A small camera quadcopter stands on three feet, and this is the one under its nose: it must hold the flat belly panel 6 mm above the ground and take 13 N in a clumsy landing, on grass or tarmac. The panel is 1.2 mm thick and has a 1.9 mm hole, which is the datum, and two 2.2 mm holes 11.6 mm to either side of it and 2.3 mm toward the nose; the flat around the datum is 34 mm wide and reaches 6 mm toward the nose and 8 mm toward the tail. We need 50,000 a year.

The foot only has to be a 6 mm spacer that cannot turn, so it is a shallow ABS cup, injection moulded and open toward the panel. Its rim measures 29 x 10 mm and carries the 13 N straight into the belly. The sides lean in by 9°, which with a small chamfer leaves a sole of about 26 x 7 mm, and lets the piece leave its mould easily.

Walls and floor are 1.2 mm, because a solid block 6 mm thick would sink as it cools. A low rib crosses the middle.

One 1.7 mm screw comes down through the panel into a central boss. Its pilot hole is 5.3 mm deep, for the 4.8 mm of a 6 mm screw that passes the panel, and leaves 0.7 mm of floor below it. Two 2 mm pegs with lead-ins enter the outer holes and stop the foot from turning. Both sit off centre toward the nose, so it fits only one way round. A round 2.8 mm boss under each peg would stop 0.1 mm short of the long wall at the rim and 0.3 mm short of the end wall, and mould steel that thin would not last. So each peg stands on a solid corner instead, filled up to the rim from 1.2 mm inboard of the peg's centre in both directions out to the walls. These two corners are about 4 mm thick and may sink slightly as they cool; a shallow mark on the foot's sides does no harm.

CAD program (build123d, mm):

```python
"""Front foot. The origin lies on the screw's axis at the ground: the panel is at z = 6, and the nose is toward -y."""

import math
from build123d import *

WALL = 1.2
DRAFT = 1.0
PIN_DRAFT = 0.6
LEAD_IN = 0.4
SCREW_SHORT = 6
PILOT_D = 1.4
BOSS_D = 3.7
PILOT_DEPTH = 5.6
BELLY_Z = 6
FOOT_SIZE = (29, 10)
FOOT_PEGS, FOOT_PEG_D = [(11.6, -2.3), (-11.6, -2.3)], 2  # the pegs' places from the screw's axis, and their diameter
PEG_CORNER = 1.2  # the corner under each peg is solid from so far inboard of the peg's centre


def slope(degrees):
    return math.tan(math.radians(degrees))


def turns(corners):
    """Each corner with its radius and the directions in which the outline comes and goes."""
    points = [Vector(*c[:2]) for c in corners]
    for c, a, b, d in zip(corners, points[-1:] + points, points, points[1:] + points[:1]):
        yield b, c[2] if len(c) > 2 else 0, (b - a).normalized(), (d - b).normalized()


def inset(corners, by):
    """The same outline, further in."""
    hand = math.copysign(1, sum(a[0] * b[1] - a[1] * b[0] for a, b in zip(corners, corners[1:] + corners[:1])))
    out = []
    for at, r, come, go in turns(corners):
        p = at + Vector(0, 0, hand).cross(come + go) * (by / (1 + come.dot(go)))
        out.append((p.X, p.Y, r and max(r - math.copysign(1, hand * come.cross(go).Z) * by, 0.2)))
    return out


def corner_points(corners):
    """For each corner: the start, middle and end of its arc, or the corner itself."""
    for at, r, come, go in turns(corners):
        half = math.radians(come.get_angle(go)) / 2
        yield [at - come * r * math.tan(half), at + (go - come).normalized() * r * (1 / math.cos(half) - 1), at + go * r * math.tan(half)] if r else [at]


def outline(corners, place):
    """A closed wire through corners (u, v, radius); place(u, v) sets it in space."""
    ends, edges = [[place(p.X, p.Y) for p in points] for points in corner_points(corners)], []
    for this, following in zip(ends, ends[1:] + ends[:1]):
        if len(this) > 1:
            edges.append(Edge.make_three_point_arc(*this))
        edges.append(Edge.make_line(this[-1], following[0]))
    return Wire(edges)


def oblong(w, h, r=0, at=(0, 0)):
    return [(at[0] + i * w / 2, at[1] + j * h / 2, r) for i, j in ((-1, -1), (1, -1), (1, 1), (-1, 1))]


def stack(corners, levels, on=Plane.XY):
    """A ruled loft of one outline through levels (height, inset)."""
    return Solid.make_loft([outline(inset(corners, by), lambda u, v: on.from_local_coords((u, v, z))) for z, by in levels], ruled=True)


def pad(corners, start, end, draft=0.0, on=Plane.XY):
    """An extrusion that narrows from start to end by its draft."""
    return stack(corners, [(start, 0), (end, abs(end - start) * slope(draft))], on)


def rod(at, d, start, end, draft=0.0, on=Plane.XY):
    """A round pin or hole, d across at start, that narrows toward end by its draft."""
    base = Plane(on.from_local_coords((*at[:2], start)), x_dir=on.x_dir, z_dir=on.z_dir * math.copysign(1, end - start))
    length = abs(end - start)
    return Solid.make_cone(d / 2, d / 2 - length * slope(draft), length, base) if draft else Solid.make_cylinder(d / 2, length, base)


def peg(at, d, start, end, on=Plane.XY):
    """A pin with a lead-in at its end."""
    shoulder = end - math.copysign(LEAD_IN, end - start)
    return united(rod(at, d, start, shoulder, on=on), rod(at, d, shoulder, end, 30, on))


def united(*solids):
    return solids[0].fuse(*solids[1:]).clean()


def cut(solids):
    add(solids, mode=Mode.SUBTRACT)


def pilot(at, face, toward, depth=PILOT_DEPTH):
    """The hole for a thread-forming screw."""
    return rod(at, PILOT_D, face, face + math.copysign(depth, toward), PIN_DRAFT)


with BuildPart() as part:
    with BuildSketch(Plane.XY.offset(BELLY_Z)):
        RectangleRounded(*FOOT_SIZE, 1.8)
    extrude(amount=-BELLY_Z, taper=9)
    chamfer(part.edges().group_by(Axis.Z)[0], 0.4)
    corners = [pad(oblong(6, 6, at=(x + math.copysign(3 - PEG_CORNER, x), y - 3 + PEG_CORNER)), BELLY_Z, 0, -DRAFT) for x, y in FOOT_PEGS]
    cut(pad(inset(oblong(*FOOT_SIZE, 1.8), WALL), BELLY_Z, WALL, 9).cut(*corners))  # the hollow leaves the pegs' corners standing
    add([rod((0, 0), BOSS_D, BELLY_Z, WALL / 2, -DRAFT), pad(oblong(1, FOOT_SIZE[1] - 3, at=(0, 0)), BELLY_Z - 3, WALL / 2, -DRAFT)])
    add([peg(p, FOOT_PEG_D, BELLY_Z, BELLY_Z + WALL + LEAD_IN) for p in FOOT_PEGS])
    cut(pilot((0, 0), BELLY_Z, -1, SCREW_SHORT - WALL + 0.5))

result = part.part
```
